An air inlet in the thin plastic nose of a quadcopter needs a neat, stiff edge. The inlet is a four-cornered hole in a flat face; from the middle of that face's lower rim, its corners lie at (-44, 44), (-44, 27), (23, 50) and (31, 76) mm, to the right and up as seen from outside, each rounded to 3 mm. The skin is 1.7 mm thick, and because it is formed over a mould its outer side strays by a few tenths of a millimetre. Only air flow, rain and engine vibration act on the trim, which must leave the inlet open. The yearly need is 60.

This trim follows an irregular hole with a thin wall and is needed only 60 times a year, which suits resin printing: fine edges and no mould. Paint covers the resin outdoors.

The section is an L. A flange 1 mm thick reaches 1.6 mm past the hole's edge and hides the cut. A collar passes through the hole with 0.2 mm of play all round, so the trim centres itself. The collar's wall is 1 mm, which narrows the inlet by just 1.2 mm on each side.

The flange is glued on with a 0.4 mm bed, which takes up the skin's uneven outer face; a dry flange would rock on its high spots. The collar is 7 mm deep, so about 4.9 mm stands inside the skin and stiffens the edge of the hole.

The model, in FreeCAD:

```python
"""Right eye bezel. x runs along the face and y up it, from the middle of its lower rim; z points outward from the flange's underside, 0.4 mm off the skin."""

import FreeCAD as App
import Part
from FreeCAD import Vector

EYE = ((-44, 44), (-44, 27), (23, 50), (31, 76))  # along and up the flat face, from the middle of its lower rim
EYE_R, EYE_LIP = 3, 1.6


def outline(points, r, grow=0.0):
    """A convex polygon with rounded corners, grown outward about the corners' centres."""
    corners = []
    for i, p in enumerate(points):
        a = (points[i - 1] - p).normalize()
        b = (points[(i + 1) % len(points)] - p).normalize()
        centre = p + (a + b) * (r / a.cross(b).Length)
        t = (centre - p).dot(a)
        corners.append([centre + (q - centre).normalize() * (r + grow) for q in (p + a * t, p, p + b * t)])
    edges = []
    for i, (start, middle, end) in enumerate(corners):
        edges.append(Part.LineSegment(corners[i - 1][2], start).toShape())
        edges.append(Part.Arc(start, middle, end).toShape())
    return Part.Face(Part.Wire(edges))


def eye(hand, grow=0.0):
    return outline([Vector(hand * x, y, 0) for x, y in EYE], EYE_R, grow)


hand = 1

flange = eye(hand, EYE_LIP).extrude(Vector(0, 0, 1))
skirt = eye(hand, -0.2).extrude(Vector(0, 0, -7))
opening = eye(hand, -1.2).translated(Vector(0, 0, -8)).extrude(Vector(0, 0, 16))

result = flange.fuse(skirt).cut(opening).removeSplitter()
Part.show(result)
```
